Two upright plates at y ±100 mm pass a drone's front wing load into its fuselage, 80 plates a year. Each stands between two 6 mm plywood frames whose facing sides lie at x 261 and 455 (mm aft of the nose, z above ground), and is bonded round two Ø25 wing bars at x/z 305/450 and 410/438, which push up with 1.1 and 0.3 kN at ultimate load. It also holds a wing connector with a Ø22 back at 358/452 on two M3 screws 37 apart fore and aft, and, on the starboard plate only, a small locating key at each bar on two M3 screws, 18 ahead of the bar's axis and 10 above and below it; batteries stand inboard up to y 95, and z 385 to 520 is free. To let the batteries pass, the rear frame is open above z 464 out to y ±102, level with the plates' outer faces.

All the load lies in the plate's own plane, so flat 4 mm 6061 is enough, laser cut and tapped M3 for connector and keys. At 4 mm an M3 hole has eight turns of thread, and the plate's inner face stays 3 mm clear of the batteries.

Two tabs at each end, 20 mm high, go right through the frames. The front bar sits near the front frame, which therefore takes about 0.92 kN, or 460 N a tab. On 4 × 6 mm of plywood edge that is 19 MPa, and the glue shares it. At the rear frame the upper tab lies in the battery opening, glued only to its side, so the lower tab alone bears on plywood: the remaining 0.48 kN makes 20 MPa there.

The bar holes are 25.2 mm, for a 0.1 mm adhesive line. Two long windows save mass where little force runs. They leave strips of 8 mm along the top and 7 mm along the bottom as the beam's chords. The lower window stops at x 381, because the aft bar sits lower and needs the metal round it.

The model, in build123d:

```python
"""Front spar web. x and z count from the nose and the ground, y from the middle of the plate's thickness."""

from functools import cache
from typing import NamedTuple
from build123d import *

class Panel(NamedTuple):
    """A wing or fin: x along the chord, y along the span, z through the thickness."""
    at: Location
    rows: tuple  # station, leading edge, trailing edge, % of the chord above and below it
    rounds: tuple  # share of the chord over which the upper and the lower side are curved
    beads: tuple = (0.3, 0.3)  # what their walls gain in the leading edge


class Wing(NamedTuple):
    """What lies inside a wing."""
    panel: Panel
    joiners: tuple  # (x, z) in the airframe
    joiner_walls: tuple  # of the main and the aft one; none on a carbon rod
    sleeve: tuple  # from y to y
    lock: float  # y of the wing bolts
    plug: tuple  # x, z in the airframe
    web: float  # y of the fuselage's spar web
    spar: tuple  # x and z at station 0, and their drift for each mm of span
    tubes: tuple  # stations at which root, mid and tip spar begin
    lengths: tuple  # of root and mid spar, which lie one inside the other
    doublers: tuple  # first station and length of each tube over the root spar, from the inside out
    ribs: tuple  # stations
    boom_rib: float  # thickness
    bolts: tuple  # x of the boom's bolts
    grips: tuple  # of the end block under their heads
    feet: tuple  # of the saddle, down to the boom rib
    bush: tuple  # diameter and wall of the tubes that bear their preload
    contacts: tuple  # x and z of the boom's seat, and the way from the wing to the boom


BOND = 0.1  # adhesive line between cut faces
SKIN_BOND = 0.16
LENGTH = 2566
NOSE_END = 130
SILL = 545
HATCH = (NOSE_END, 1065, SILL, 40)  # front, rear, sill, corner
FRONT_PANEL = Panel(Pos(0, 0, 475) * Rot(-2.6, 0, 0) * Rot(0, 5, 0), (
    (100, 156, 960, 12, 2.4), (195, 183, 835, 13, 2.9), (250, 191, 680, 13.5, 3.6), (320, 192, 548, 13.5, 4.5), (400, 182, 455, 12, 5.2),
    (470, 167, 402, 10.4, 5.5), (540, 150, 375, 9.5, 5.5), (700, 110, 325, 9.5, 5.5), (1020, 30, 225, 9.5, 5.5), (1340, -50, 125, 9.5, 5.5),
    (1580, -110, 50, 9.5, 5.5), (1665, -130, 25, 9.5, 5.5), (1720, -117, 12, 9, 5), (1758, -68, 5, 6.5, 4), (1776, -18, 4, 1, 1)), (0.8, 0.28))
REAR_PANEL = Panel(Pos(2000, 0, 465) * Rot(1.5, 0, 0) * Rot(0, 3, 0), (
    (80, -385, 380, 11, 4.6), (165, -282, 356, 12, 5), (240, -200, 336, 12.5, 5.2), (320, -138, 314, 12, 5.4), (420, -96, 289, 11.2, 5.5),
    (550, -62, 260, 10.2, 5.5), (720, -39, 234, 9.6, 5.5), (900, -29, 224, 9.5, 5.5), (1100, -17, 224, 9.5, 5.5), (1600, 13, 224, 9.5, 5.5),
    (2100, 43, 224, 9.5, 5.5), (2360, 59, 224, 9.5, 5.5), (2440, 76, 231, 9.5, 5.5), (2500, 112, 240, 8.5, 5), (2535, 168, 247, 6, 4), (2550, 228, 251, 1, 1)), (0.8, 0.28), (0.4, 0.3))
FRONT_SEAT = (235, 462)  # the boom sits on its saddle ahead of this x, at this z
REAR_SEAT = (1975, 474)
FRONT = Wing(FRONT_PANEL, ((305, 450), (410, 438)), (3.5, 2.5), (188, 318), 245, (358, 452), 100, (322, 4.4, -0.236, -0.0003), (188, 188, 990), (780, 1060), ((208, 370),),
             (575, 995, 1270, 1520), 33, (90, 172), (10.5, 19), (28, 35.5), (10, 1.7), (131, FRONT_SEAT[1] - SKIN_BOND, 1))
REAR = Wing(REAR_PANEL, ((2000, 487), (2148, 477)), (None, 2.5), (153, 428), 228, (2082, 490), 65, (28, 8, 0.0265, -0.0018), (753, 1050, 1726), (770, 880),
            ((550, 600), (153, 700), (280, 370)), (750, 1155, 1754, 2335), 20, (2085, 2130), (10.5, 10.5), (7.5, 7.5), (14, 2.5), (2014, REAR_SEAT[1] + SKIN_BOND, -1))
JOINER_D = 25
KEY_SCREWS = [(-18, z) for z in (-10, 10)]
PLUG_BACK = 22
PLUG_SCREWS = 37
FRAME = 6
FRAMES = {"nose": NOSE_END + FRAME / 2, "front spar": 258, "battery": 458, "payload": 722, "hatch": HATCH[1], "tank": 1551, "rear spar": 1953, "tail": 2197}  # x
SPAR_BAYS = {FRONT: ("front spar", "battery", 505), REAR: ("rear spar", "tail", 515)}  # the frames that carry a wing; z of its webs' top
SPAR_WEB, TAB, TAB_ZS = 4, 20, (430, 485)
SPAR_WEB_WINDOWS = {FRONT: ((358, 485, 166, 24), (328, 424, 106, 14)), REAR: ((2075, 438, 210, 40), (2036, 487, 30, 36))}  # x, z, length, height
FIREWALL = 4
LONGERON = 12
LONGERON_Z = 400
FLOOR_Z = LONGERON_Z + LONGERON / 2 + BOND
FLOOR = 4


def notched(wing):
    """(x, z) of the joiners that are metal tubes."""
    return [spot for spot, wall in zip(wing.joiners, wing.joiner_walls) if wall]


def upright_plate(face, thickness):
    with BuildPart() as plate:
        extrude(Plane.XZ * face, amount=thickness / 2, both=True)
    return plate.part


def bay(fore, aft):
    """The clear length between two frames."""
    return FRAMES[fore] + FRAME / 2 + BOND, (FRAMES[aft] - FRAME / 2 if aft else LENGTH - FIREWALL) - BOND


def spar_web(wing):
    """One of the two webs through which a wing's joiners carry the fuselage"""
    (a, b), top = bay(*SPAR_BAYS[wing][:2]), SPAR_BAYS[wing][2]
    with BuildSketch() as face:
        with Locations(((a + b) / 2, (FLOOR_Z + FLOOR + top) / 2)):
            Rectangle(b - a, top - FLOOR_Z - FLOOR)
        with Locations(*(((a + b) / 2, z) for z in TAB_ZS)):
            Rectangle(b - a + 2 * FRAME, TAB)
        with Locations(*wing.joiners):
            Circle(JOINER_D / 2 + BOND, mode=Mode.SUBTRACT)
        with Locations(*notched(wing)):
            with Locations(*KEY_SCREWS):
                Circle(1.5, mode=Mode.SUBTRACT)  # M3
        with Locations(wing.plug):
            Circle(PLUG_BACK / 2 + 0.2, mode=Mode.SUBTRACT)
            with GridLocations(PLUG_SCREWS, 0, 2, 1):
                Circle(1.5, mode=Mode.SUBTRACT)  # M3
        for x, z, length, height in SPAR_WEB_WINDOWS[wing]:
            with Locations((x, z)):
                RectangleRounded(length, height, 6, mode=Mode.SUBTRACT)
    return upright_plate(face.sketch, SPAR_WEB)


@cache
def make_front_spar_web():
    return spar_web(FRONT)


result = make_front_spar_web()
```
